On the flight board of a small multi-rotor, an air pressure sensor needs a surround that carries a soft cover over it without touching it. The sensor takes a clear opening of 2.8 x 2.4 mm and 1.0 mm of height. The board's edge passes close by: an arc of 23.75 mm radius, centred 18.2 mm behind and 19.7 mm to the left of the sensor's middle, with the board outside the arc. The surround must hold to the board and to the cover through landings and vibration, with no other fastening. Demand is 40,000 a year.

Double-sided foam tape is spacer and fastening in one, and it is die cut flat, outline and window in one blow. At 1.0 mm it lifts the cover just clear of the sensor.

The ring is 1.0 mm wide all round the window, which makes the outline 4.8 x 4.4 mm. With square corners the one nearest the board's edge would overhang it by about 0.2 mm. A 0.8 mm corner radius brings it back on to the board, and all four corners get the same radius so that the piece can go on either way round.

The model, in build123d:

```python
"""Barometer gasket. A sticky frame round the pressure sensor, which carries the foam over it."""

from build123d import *

BARO_WINDOW = (2.8, 2.4)
FOAM = (4.8, 4.4)
FOAM_CORNER = 0.8
GASKET_T = 1.0

with BuildPart() as gasket:
    with BuildSketch():
        RectangleRounded(*FOAM, FOAM_CORNER)
        RectangleRounded(*BARO_WINDOW, FOAM_CORNER / 2, mode=Mode.SUBTRACT)
    extrude(amount=GASKET_T)

result = gasket.part
```
